The engine hood of a snow-sweeper trailer opens as two side shells, and each shell of about 100 kg swings on an upright at the rear corner. Heights are above the deck: the upright stands on a 15 mm foot plate, carries on its outer face welded hinge lugs 110 mm wide at 178 and 1,358 mm, and is tied to its partner across the machine by a 50 mm square tube whose underside is at 1,478 mm, while a 4 mm web on its rear face holds the hood's back wall. The shell's weight acts 1.7 m from the hinges, road shocks reach 3 g, and 80 are needed a year.

A hanging shell pulls at the upper hinge and pushes at the lower one, so its post needs stiffness in every direction as the shell swings. Square hollow section gives that and offers flat faces to weld on. I saw it from 120 x 120 x 5 tube in S355.

The lugs set the size: they are 110 mm wide, and a 100 mm tube would leave them overhanging. Strength follows easily. At 3 g the shell's moment is 100 x 9.81 x 3 x 1.7 = 5.0 kN m, and the tube's 80,900 mm³ sees 62 MPa.

The length is 1,513 mm, from the top of the foot plate to 1,528 mm above the deck. The post thus ends flush with the top of the cross tube, which butts against its inner face with a weld all round. Both ends are sawn square. The top is open and the foot plate closes the bottom, so snow and rain get in while the shell is open; without a drain they would stay there, and could freeze and split the tube. A 10 mm hole is therefore drilled right through the inner and outer faces, in their middle and 30 mm above the deck, so that the same post drains on either side of the machine. It clears the weld to the foot plate, and the 10 mm of water left below it is free to swell upward as it freezes. On the road the closed shell bends the post fore and aft, which hardly stresses the middle of those two faces.

The part in build123d (millimetres):

```python
"""Hinge post. z runs up from the pavement, and the top of the deck is at z = 1262."""

import math
from functools import cache
from build123d import *

def sin(angle):
    return math.sin(math.radians(angle))


def cos(angle):
    return math.cos(math.radians(angle))


def row(count, pitch, centre=0):
    return [centre + (k - (count - 1) / 2) * pitch for k in range(count)]


def rectangle(us, vs, r=0):
    return [(us[0], vs[0], r), (us[1], vs[0], r), (us[1], vs[1], r), (us[0], vs[1], r)]


CUT = Mode.SUBTRACT
RAIL_Z = (950, 1250)
DECK_T = 12
DECK = RAIL_Z[1] + DECK_T
STRUT = 50
BOW_Z = 2740
HINGE_POST = 120
FOOT_T = 15


def wire(points, radii, closed):
    """Straights from point to point, with a tangent arc at each corner that has a radius."""
    turns = []
    for k, (p, r) in enumerate(zip(points, radii)):
        if not r or not closed and k in (0, len(points) - 1):
            turns.append((p, None, p))
            continue
        a, b = (points[k - 1] - p).normalized(), (points[(k + 1) % len(points)] - p).normalized()
        half = a.get_angle(b) / 2
        reach = r * cos(half) / sin(half)
        turns.append((p + a * reach, p + (a + b).normalized() * (r / sin(half) - r), p + b * reach))
    edges = []
    for k, (start, middle, end) in enumerate(turns):
        if middle is not None:
            edges.append(Edge.make_three_point_arc(start, middle, end))
        if closed or k < len(turns) - 1:
            onward = turns[(k + 1) % len(turns)][0]
            if (onward - end).length > 1e-4:
                edges.append(Edge.make_line(end, onward))
    return Wire(edges)


def contour(corners):
    return wire([Vector(c[0], c[1]) for c in corners], [c[2] if len(c) > 2 else 0 for c in corners], True)


def station(axis, span):
    """The sketch plane from which an extrusion covers the span."""
    return Plane.XZ.offset(-max(span)) if axis == "y" else {"x": Plane.YZ, "z": Plane.XY}[axis].offset(min(span))


def prism(axis, span, wires, mode, at):
    plane = Plane(at * station(axis, span).location)
    extrude([plane * Face(w) for w in wires], abs(span[1] - span[0]), dir=plane.z_dir, mode=mode)


def slab(axis, span, *outlines, mode=Mode.ADD, at=Location()):
    prism(axis, span, [contour(o) for o in outlines], mode, at)


def rods(axis, span, d, spots=((0, 0),), mode=Mode.ADD, at=Location()):
    prism(axis, span, [Wire.make_circle(d / 2, Plane((u, v, 0))) for u, v in spots], mode, at)


def holes(axis, span, d, spots=((0, 0),), at=Location()):
    rods(axis, span, d, spots, CUT, at)


def section(axis, span, w, h, wall, centre=(0, 0)):
    """A length of hollow section, EN 10219."""
    for inset, r, mode in ((0, 2 * wall, Mode.ADD), (wall, wall, CUT)):
        slab(axis, span, rectangle(row(2, w - 2 * inset, centre[0]), row(2, h - 2 * inset, centre[1]), r), mode=mode)


@cache
def make_hinge_post():
    """Drained just above its foot, through the inner and outer faces, so that it fits either side."""
    with BuildPart() as p:
        section("z", (DECK + FOOT_T, BOW_Z + STRUT), HINGE_POST, HINGE_POST, 5)
        holes("y", row(2, HINGE_POST), 10, [(0, DECK + 30)])
    return p.part


result = make_hinge_post()
```
